A robot picks finished-ground valve sleeves from this holder and sets them back, six at a time. Each sleeve is 20 mm outside, 16 mm in the bore and 40 mm long, and stands upright; the closed fingers enter its bore from above with 2.5 mm to spare. The holder is screwed to a drawer's 3 mm steel floor, between two rails 86 mm apart. Taking the drawer's middle and the outside of its back wall as datum, the floor has M5 nuts at (-33, 60) and (33, 100) mm, and screw heads on the wall reach to 10.2 mm. The drawer passes a window whose top edge is 78 mm above its floor. Parts come back damp. Make 25 a year.

The sleeves' edges have just been finished, so the nests should be softer than steel and unharmed by water. Acetal does both and mills cleanly from plate, in one set-up from above.

The block is 84 x 130 x 60 mm, which leaves 1 mm to each rail. Six nests stand in two rows at 40 mm pitch. Each is 21 mm wide and 25 mm deep, so a sleeve stands 15 mm proud and its top is at 75 mm, 3 mm under the window's edge.

With 1 mm of play over 23.5 mm of straight bore, a sleeve can lean 1.7 mm at its top, which the fingers' 2.5 mm covers. A 1.5 mm chamfer at each mouth guides the sleeve in when the robot puts it back.

Two M5 screws sit in deep counterbores between the nests, with 12 mm of plastic under their heads. With the nests alone the block could not be screwed down, so it has two 5.5 mm holes right through, each counterbored 10 mm wide and 48 mm deep from the top, at (-33, 44) and (33, 84) mm in the model, which is over the floor's nuts. Each counterbore leaves 4 mm to the block's side.

The model, in build123d:

```python
"""Pallet. Its x starts at the drawer's middle and its z on the drawer's floor; its y starts at the block's face toward the drawer's back wall, 16 mm from the outside of that wall."""

from collections import defaultdict
from build123d import *

Z = Vector(0, 0, 1)
CUT = Mode.SUBTRACT
PALLET, PALLET_R = (84, 130, 60), 14
NESTS, NEST_DEPTH, NEST_LEAD_IN = [(x, y) for y in (24, 64, 104) for x in (-20, 20)], 25, 1.5
SLEEVE = (20, 16, 40)  # diameter, bore and length of the customer's valve sleeve, which fingers and nests are made for
SCREWS, SCREW_HOLE, COUNTERBORE = [(-33, 44), (33, 84)], 5.5, (10, 48)  # M5, over the nuts in the drawer's floor; the counterbores' width and depth
PITCH = {2.5: 0.45, 3: 0.5, 4: 0.7, 5: 0.8, 6: 1, 8: 1.25, 10: 1.5, 12: 1.75, 16: 2, 22: 1}
TAP_DRILL = {2.5: 2.05, 3: 2.5, 4: 3.3, 5: 4.2, 6: 5, 8: 6.8, 10: 8.5, 12: 10.2, 16: 14}
HOLES = defaultdict(list)


def frame(point, way=Z, x=None):
    """A place whose z points along way."""
    return Location(Plane(origin=point, z_dir=way) if x is None else Plane(origin=point, x_dir=x, z_dir=way))


def outline(*points):
    """A face within the corners (x, y) or (x, y, radius)."""
    if sum(a[0] * b[1] - b[0] * a[1] for a, b in zip(points, points[1:] + points[:1])) < 0:
        points = points[::-1]
    with BuildSketch(mode=Mode.PRIVATE) as sketch:
        Polygon(*[p[:2] for p in points], align=None)
        for x, y, r in (p for p in points if len(p) > 2 and p[2]):
            fillet(sketch.vertices().sort_by_distance((x, y, 0))[0], r)
    return sketch.sketch


def rectangle(x0, x1, y0, y1, r=0):
    return outline((x0, y0, r), (x1, y0, r), (x1, y1, r), (x0, y1, r))


def disc(d, x=0, y=0):
    return Sketch([Face(Wire.make_circle(d / 2, Plane((x, y, 0))))])


def slab(sketch, z0, z1, mode=Mode.ADD):
    extrude(Plane.XY.offset(z0) * sketch, z1 - z0, dir=Z, mode=mode)


def block(x0, x1, y0, y1, z0, z1, r=0, mode=Mode.ADD):
    slab(rectangle(x0, x1, y0, y1, r), z0, z1, mode)


def rod(start, way, d, length, mode=Mode.ADD):
    extrude(frame(start, way) * disc(d), length, dir=way, mode=mode)


def turned(points, place=Location(), mode=Mode.ADD):
    """A contour of (radius, z) corners revolved about the z of place."""
    revolve(place * (Plane.XZ * outline(*points)), Axis(place), mode=mode)


def lead_in(place, d, size):
    """The chamfer at the mouth of a bore."""
    turned([(0, 0), (d / 2 + size, 0), (d / 2, -size), (0, -size)], place, CUT)


def drilled_depth(hole):
    """How deep a blind tapped hole is drilled at full size."""
    return hole.depth + 2 * PITCH[hole.d]


def drill(piece):
    """Cuts the holes that HOLES lists for this piece; here it lists none."""
    cutters = []
    for hole in HOLES[piece]:
        r, deep = hole.d / 2, -hole.depth
        if hole.kind == "tap":
            core, end = TAP_DRILL[hole.d] / 2, -drilled_depth(hole)
            contour = [(0, 0.5), (r, 0.5), (r, deep), (core, deep), (core, end), (0, end - 0.6 * core)]
        elif hole.kind in ("pin", "ream blind"):
            contour = [(0, 0.5), (r, 0.5), (r, deep), (0, deep - 0.6 * r)]
        elif hole.kind == "cone":
            contour = [(0, 0), (r, 0), (0, -r)]
        else:
            past = 0 if hole.kind == "sink" else 0.5
            contour = [(0, 0.5), (r, 0.5), (r, deep - past), (0, deep - past)]
        cutters.append(frame(hole.at, Vector(hole.way)) * Solid.revolve(Face(Wire.make_polygon([(x, 0, z) for x, z in contour])), 360, Axis.Z))
    if cutters:
        add(cutters, mode=CUT)


w, length, t = PALLET
with BuildPart() as part:
    block(-w / 2, w / 2, 0, length, 0, t, PALLET_R)
    for x, y in NESTS:
        rod((x, y, t), -Z, SLEEVE[0] + 1, NEST_DEPTH, CUT)
        lead_in(Pos(x, y, t), SLEEVE[0] + 1, NEST_LEAD_IN)
    for x, y in SCREWS:
        rod((x, y, t), -Z, SCREW_HOLE, t, CUT)
        rod((x, y, t), -Z, *COUNTERBORE, CUT)
    drill("Pallet")

result = part.part
```
